Two parallel shafts raise the load of a shelf-lifting robot, each through a crank at either end. One part number serves both: 3,000 a year. Distances run from the shaft's middle.

- Cranks: bore 25, from 188 to 213 each side, keys 8 × 7 × 25, both pointing the same way
- Roller bearings: bore 30, from 153 to 178 each side
- Sprocket: bore 35, from 82 to 127 on one side, key 10 × 8 × 40
- Gear, front shaft only: bore 35, from 20 to 70 on that same side, key 10 × 8 × 45
- A lined bush of bore 35 rides on the front shaft, from -3 to 17

The load acts 223 from the middle. It is up to 6 kN per crank with the robot driving, and 4.5 kN while lifting. The gear brings in 500 Nm, and 700 at peak. The shaft turns half a turn and back and takes up the load at about mid-turn, so the bending moves about a quarter turn round it with every lift. Dry, indoors.

Bending at the crank seat decides the material. 6 kN × 35 mm = 210 Nm at the root of a 25 mm stub. With the keyway cut out, the stress is about 170 MPa, and the keyway's corners raise it further. Because it comes, moves round and goes with each lift, the shaft is 42CrMo4 rather than mild steel.

It is turned from bright bar, 426 long, in three diameters that step down outward: 35, 30 and 25. Bearings and cranks go on from the ends and stop against shoulders at 153 and 188. The middle is ground 0.05 under size, so gear, sprocket and bush pass along it. The bearing and crank seats are 0.025 over, for a press fit.

The shoulders' inner corners are rounded. The one at 188 lies where the bending stress peaks, and if it were sharp, a crack could start there. The radii are 0.4 at 188, which clears the 0.5 lead-in of the crank's bore, and 0.8 at 153, which clears the bearing's corner of 1.

All four keyways are milled in one set-up, so the two cranks stay in line. The crank keyways run 4 mm past the shoulder, where the cutter's round end lies clear of the square key. The gear's keyway stays empty on the rear shaft; that saves a second part.

The model, in CadQuery:

```python
"""Crankshaft."""

import cadquery as cq

WEB_T = 6
WEB_Y = 150
WEB_OUT = WEB_Y + WEB_T / 2
CHAIN_Y = 95
CRANK_Y = 188
CRANK_T = 25
SHAFT_D = 35
SHAFT_PLAY = 0.05
STUB_D = 25
STUB_PRESS = 0.025
BEARING_ID = 30
JOURNAL_PRESS = 0.025
GEAR_HUB = (58, 50)
GEAR_Y = 20
HUB_KEY = (10, 8, 5, 3.3)
STUB_KEY = (8, 7, 4, 3.3)
GEAR_KEY_L, SPROCKET_KEY_L = 45, 40
GEAR_KEY_Y, SPROCKET_KEY_Y, CRANK_KEY_Y = GEAR_Y + GEAR_HUB[1] / 2, CHAIN_Y + 10, CRANK_Y + CRANK_T / 2
SIDES = (-1, 1)
LEAD_IN = 0.5
ROOT_R = (0.4, 0.8)  # in the shoulders' inner corners at 188 and 153: inside the crank's lead-in and the bearing's corner of 1


SHAFT_STEPS = [(STUB_D + STUB_PRESS, CRANK_Y + CRANK_T), (BEARING_ID + JOURNAL_PRESS, CRANK_Y), (SHAFT_D - SHAFT_PLAY, WEB_OUT)]  # diameter, half length
SHAFT_KEYS = [(GEAR_KEY_Y, GEAR_KEY_L, SHAFT_D, HUB_KEY), (SPROCKET_KEY_Y, SPROCKET_KEY_L, SHAFT_D, HUB_KEY), *[(s * CRANK_KEY_Y, CRANK_T + STUB_KEY[0], STUB_D, STUB_KEY) for s in SIDES]]


def shaft_step(d, half):
    return cq.Workplane("XY").cylinder(2 * half, d / 2).edges("%CIRCLE").chamfer(LEAD_IN)


def key_seat(at, shaft_d, key):
    return cq.Plane(origin=(shaft_d / 2 - key[2], 0, at), xDir=(0, 0, 1), normal=(1, 0, 0))


stub, journal, middle = [shaft_step(d, half) for d, half in SHAFT_STEPS]
part = middle.union(journal).union(stub)

for (d, _), (_, half), r in zip(SHAFT_STEPS, SHAFT_STEPS[1:], ROOT_R):
    roots = part.edges("%CIRCLE").filter(
        lambda e: abs(e.radius() - d / 2) < 0.01 and abs(abs(e.Center().z) - half) < 0.01
    )
    part = roots.fillet(r)

for at, length, d, key in SHAFT_KEYS:
    part = part.cut(cq.Workplane(key_seat(at, d, key)).slot2D(length, key[0]).extrude(key[1]))

result = part
```
